A rover's cargo box is a wrapped sheet, open at the top and ends, and needs a wall inside its front end. Lengths are from the box's middle, heights from the floor. The sheet's inner faces are 236 mm to each side and at height 415 mm, with 33 mm inner corner radii; it ends at length 306 mm, where a formed end cap must be bonded on flush. The roof lies at height 694 mm and has two M5 studs at length 313 mm, 140 mm either side. An end panel is held by four M4 screws, ±160 mm across at heights 532 and 664 mm. Two gutters hang on M4 threads at ±100 and ±124 mm, height 645 mm. The wall helps carry the roof, on which a 6 kg aircraft lands. Outdoor use; 50 a year.

The wall must join three things: the wrapped sheet, the roof and the end cap. Flanges on all four sides do that in one piece of 2 mm 5052, laser-cut, bent, welded in and powder-coated with the box.

The web stands at length 296 mm. Side and bottom flanges run outward to 314 mm. Past the bend they lie against the box sheet for welding, and the last 8 mm stick out as a ledge on which the cap is bonded.

The top flange is 28 mm deep, to bring the roof studs at 313 mm well onto it. Their holes are 7 mm, so that roof and box needn't match closely.

Flanges stop short of the corners, since sheet can't fold round a curve. The flat web runs on into the corners, to 1 mm from sheet and roof, with the lower ones rounded to 32 mm radius. Cut off straight from flange to flange, it would leave openings up to 16 mm wide at the lower corners and 20 mm at the upper ones, too wide for sealer to bridge. A 2 mm relief slot beside each flange end lets the flange bend without tearing the web. Sealer fills gaps and slots after welding. The gutter holes take pressed-in nuts; the panel's four screws pass through 4.5 mm holes.

CAD program (CadQuery, mm):

```python
"""Front bulkhead."""

import cadquery as cq

CLEAR = {3: 3.4, 4: 4.5, 5: 5.5, 6: 6.6, 8: 9}
CLINCH = {3: (4.2, 6.3, 1.5), 4: (5.4, 7.9, 2), 5: (6.4, 8.7, 2), 6: (8.7, 11, 4)}  # hole, body, height


def four(x, y, about=(0, 0)):
    return [(about[0] + i * x, about[1] + j * y) for i in (1, -1) for j in (1, -1)]


SKIN = 2
BOX_W = 476
BOX_Z = 413
BOX_TOP = 694
BOX_BILGE = 35
BOX_Y = BOX_W / 2
SEAM_X = 306
BULKHEAD_X = 296
ROOF_STUDS = four(313, 140)
PANEL_STUDS = four(160, 66, (0, 598))
GUTTER_Y = 112
GUTTER_Z = 654
GUTTER_SCREWS = [(-12, -9), (12, -9)]


def shifted(spots, by):
    return [(x + by[0], y + by[1]) for x, y in spots]


def gutter_screws():
    return [spot for y in (-GUTTER_Y, GUTTER_Y) for spot in shifted(GUTTER_SCREWS, (y, GUTTER_Z))]


x, y, low, bend, lap = BULKHEAD_X, BOX_Y - SKIN, BOX_Z + SKIN, 2 * SKIN + 3, SEAM_X + 8
side_from, side_to, foot, head = BOX_Z + BOX_BILGE + 2, BOX_TOP - 20, BOX_Y - BOX_BILGE - 3, BOX_Y - 24
gap, slot = 1, 2  # round the web's corners, and beside each flange end; sealer fills both


def flange(corner, along, length, half):
    """A flange with its square bend, reaching half to each side of the outer corner."""
    return (
        cq.Workplane(cq.Plane(corner, (1, 0, 0), along))
        .moveTo(length, 0)
        .lineTo(2 * SKIN, 0)
        .tangentArcPoint((0, 2 * SKIN), relative=False)
        .lineTo(0, bend)
        .lineTo(SKIN, bend)
        .lineTo(SKIN, 2 * SKIN)
        .tangentArcPoint((2 * SKIN, SKIN), relative=False)
        .lineTo(length, SKIN)
        .close()
        .extrude(half, both=True)
    )


face = cq.Workplane("YZ", origin=(x + SKIN, 0, 0))
bilge = BOX_BILGE - SKIN - gap
web = (
    face.moveTo(0, low + bend)
    .lineTo(foot + slot, low + bend)
    .lineTo(foot + slot, low + gap)
    .lineTo(y - gap - bilge, low + gap)
    .tangentArcPoint((y - gap, low + gap + bilge), relative=False)
    .lineTo(y - bend, side_from - slot)
    .lineTo(y - bend, side_to + slot)
    .lineTo(y - gap, side_to + slot)
    .lineTo(y - gap, BOX_TOP - gap)
    .lineTo(head + slot, BOX_TOP - gap)
    .lineTo(head + slot, BOX_TOP - bend)
    .lineTo(0, BOX_TOP - bend)
    .close()
    .extrude(-SKIN)
    .mirror("XZ", union=True)
)

side_mid, side_half = (side_from + side_to) / 2, (side_to - side_from) / 2
bulkhead = (
    web.union(flange((x, y, side_mid), (0, 0, -1), lap - x, side_half))
    .union(flange((x, -y, side_mid), (0, 0, 1), lap - x, side_half))
    .union(flange((x, 0, low), (0, -1, 0), lap - x, foot))
    .union(flange((x, 0, BOX_TOP), (0, 1, 0), 28, head))
)

roof_holes = (
    cq.Workplane("XY", origin=(0, 0, BOX_TOP))
    .pushPoints(ROOF_STUDS[:2])
    .circle(7 / 2)
    .extrude(-SKIN)
)
panel_holes = face.pushPoints(PANEL_STUDS).circle(CLEAR[4] / 2).extrude(-SKIN, combine=False)
gutter_holes = face.pushPoints(gutter_screws()).circle(CLINCH[4][0] / 2).extrude(-SKIN, combine=False)

result = bulkhead.cut(roof_holes).cut(panel_holes).cut(gutter_holes)
```
